A servo motor's shaft is located by its rear ball bearing, 17 x 40 x 12, which sits in an aluminium casting against a lip. Something must hold the outer ring against that lip, so that the encoder behind it sees no end float between 20 and 125 °C.

Measure from the ring's open face and the shaft's axis. The ring stands 0.15 mm proud of the casting round it. The casting has three M3 threads, 7 deep, at radius 24 and at 90, 210 and 330°. The bearing's inner ring, 24.4 across, and the shaft's 22 mm neck turn inside. A live circuit board, fed by a 400 V drive, starts 5 mm in front of the face, from radius 25.5 outward, and sockets stand from radius 30.5 outward.

The shaft pushes or pulls with 150 N. We build 5,000 motors a year with one such bearing each.

A flat steel ring does this, and its own spring does the work. Three screws pull it down toward the casting, but the bearing's ring stands 0.15 mm proud, so the plate bends and keeps pressing. I estimate about 2 kN, to be tested, against a load of 150 N.

Heat hardly changes that. Over the ring's 12 mm the aluminium outgrows the steel by 12 x 11.4e-6 x 105 = 0.014 mm, a tenth of the nip.

The plate is 2 mm S355, 58 outside and 34 in the bore. It presses on the outer ring only and clears the turning inner ring by 4.8 mm. At radius 29 it stays 1.5 mm inside the sockets. The screw holes are 3.4.

The plate lies 3 mm from the live board, but its screw heads come nearer. The screws must be M3 x 8 button heads, 1.65 high, as a cap screw's 3 mm head would touch the board. Even these leave only 5 - 2 - 1.65 = 1.35 mm, out to radius 26.9, where 400 V wants 3 mm of air to earthed metal. So I ask the board's designer to keep the copper of every layer outside radius 30; the sockets need none further in. That puts it at least 30 - 26.9 = 3.1 mm from the heads, and the plate keeps its 3 mm.

One stroke of a compound die cuts bore, holes and outline together. The plates are then tumbled and zinc plated.

The model, in FreeCAD:

```python
"""Bearing plate. Clamps the rear bearing's outer ring against the casting's lip."""

from math import cos, radians, sin

import FreeCAD as App
import Part
from FreeCAD import Vector

M3_CLEAR = 3.4
CLAMP_T = 2
CLAMP_D = 58
CLAMP_BORE = 34
CLAMP_SCREW_AT = 24
CLAMP_ANGLES = (90, 210, 330)


def polar(r, angle):
    return r * cos(radians(angle)), r * sin(radians(angle))


CLAMP_SCREWS = [polar(CLAMP_SCREW_AT, a) for a in CLAMP_ANGLES]

plate = Part.makeCylinder(CLAMP_D / 2, CLAMP_T)
plate = plate.cut(Part.makeCylinder(CLAMP_BORE / 2, CLAMP_T))
for x, y in CLAMP_SCREWS:
    plate = plate.cut(Part.makeCylinder(M3_CLEAR / 2, CLAMP_T, Vector(x, y, 0)))

result = plate
Part.show(result)
```
